This part protects an upright gauge glass and takes the knocks for it. Heights are from the top face of the fitting's collar.

The collar has an M16 x 0.75 socket, threaded 7.5 mm deep, with its floor at -8.5. An M3 set screw comes up at 45 degrees and must lock the part at any angle, at -7.5 and 14.4 mm across. The opening has to face any direction, by at most half a turn either way.

The glass is 11 mm outside and runs from -5.3 to 141.7 mm. It is centred by its seals and must not be touched. On top, a cap with an M16 x 0.75 socket, 8 mm deep, stops on this part's end at 147.7 mm; that height sets the squeeze of the glass's seals.

Oil must be readable from 10 to 121 mm. Someone may pull with 100 N, in any direction, at 144 mm. Up to 121 °C. 2,000 pieces yearly.

I start from drawn brass tube, 5/8 x 1/16 inch. Its 15.9 mm outside takes the M16 x 0.75 thread at both ends as it comes, and its 12.7 mm bore clears the glass by 0.85 mm.

One window, 3.8 mm deep, is milled across the tube and leaves an opening 9.6 mm wide at the bore. It shows its full width from about 6 to 133 mm. The pull gives 14.3 Nm at its foot. The open section has a modulus of about 87 mm³ in the worst direction, so it sees 165 MPa, and I expect about double at the corners. Soft tube would bend, so the temper is hard drawn H80, about 440 MPa. The cutter leaves 4 mm radii at the window's ends.

The foot stands half a pitch off the socket's floor, which allows half a turn each way. Below its thread is a plain 45 degree cone. The set screw bears there at any angle, and jams the thread without bruising it.

The model, in CadQuery:

```python
"""Guard. z = 0 is its foot, 8.125 mm below the top face of the fitting's collar."""

import cadquery as cq

INCH = 25.4
M16_PITCH = 0.75  # both ends of the guard
SOCKET_DEPTH = 8.5
SIGHT_L, GUARD_D, GUARD_WALL = 5.5 * INCH, 5 / 8 * INCH, INCH / 16
WINDOW_BELOW, WINDOW_ABOVE, WINDOW_DEPTH, WINDOW_R = 1.5, 2.5, 3.8, 4
FOOT_D = 13.2
FOOT_CONE = 0.8
VENT_SOCKET = 8
GUARD_BORE = GUARD_D - 2 * GUARD_WALL
GUARD_FOOT = SOCKET_DEPTH - M16_PITCH / 2  # the window is set within the first turn off the socket's floor
GUARD_L = GUARD_FOOT + SIGHT_L + VENT_SOCKET
WINDOW_FROM, WINDOW_TO = GUARD_FOOT + WINDOW_BELOW, GUARD_FOOT + SIGHT_L - WINDOW_ABOVE

# The set screw bears on the plain cone below the foot's thread, and jams that thread in the collar
guard = (
    cq.Workplane("XZ")
    .polyline([
        (GUARD_BORE / 2, 0),
        (FOOT_D / 2, 0),
        (FOOT_D / 2 + FOOT_CONE, FOOT_CONE),
        (GUARD_D / 2, 2 * FOOT_CONE),
        (GUARD_D / 2, GUARD_L),
        (GUARD_BORE / 2, GUARD_L),
    ])
    .close()
    .revolve(360, (0, 0, 0), (0, 1, 0))
    .faces(">Z")
    .edges(cq.selectors.RadiusNthSelector(-1))
    .chamfer(0.6 * M16_PITCH)
)

# The window is milled across the tube
window = (
    cq.Workplane("XY")
    .box(GUARD_D, 2 * GUARD_D, WINDOW_TO - WINDOW_FROM)
    .edges("|Y")
    .fillet(WINDOW_R)
    .translate((GUARD_D - WINDOW_DEPTH, 0, (WINDOW_FROM + WINDOW_TO) / 2))
)

result = guard.cut(window)
```
